The solar panels of this toy rover are make-believe: a dark printed face is all that the child sees of the cells.

What it has to do:
- Lie on a flat ABS plate of 30.3 × 22.3 mm, inside a panel rim whose opening is 30.6 × 22.6 mm.
- The rim stands 0.7 mm above the plate. The face must stay at least 0.4 mm below the rim.
- Cover at least 80% of the plate.
- Be placed by hand, by eye, without riding up on the rim.
- Carry fine print, and resist fingernails and damp hands.
- Cost next to nothing; 200,000 a year are needed.

A flat face with fine print needs no moulding. Black self-adhesive PET film takes print well, resists scratching better than paper, and is cut on a simple steel-rule die.

I make it 0.2 mm thick. It then lies 0.5 mm below the rim, where nails pass over its edge, and it is still stiff enough to handle without creasing.

The size is 29.8 × 20.8 mm. Against the opening this leaves 0.4 mm at each end and 0.9 mm along each side, as room for placing by eye. It still covers 620 of 676 mm², or 92% of the plate. The corners have a radius of 0.6 mm, since a sharp corner is the first place to lift.

CAD program (CadQuery, mm):

```python
"""Cell film."""

import cadquery as cq

FILM = (29.8, 20.8)
FILM_R = 0.6
FILM_T = 0.2


result = (
    cq.Workplane("XY")
    .rect(*FILM)
    .extrude(FILM_T)
    .edges("|Z")
    .fillet(FILM_R)
)
```
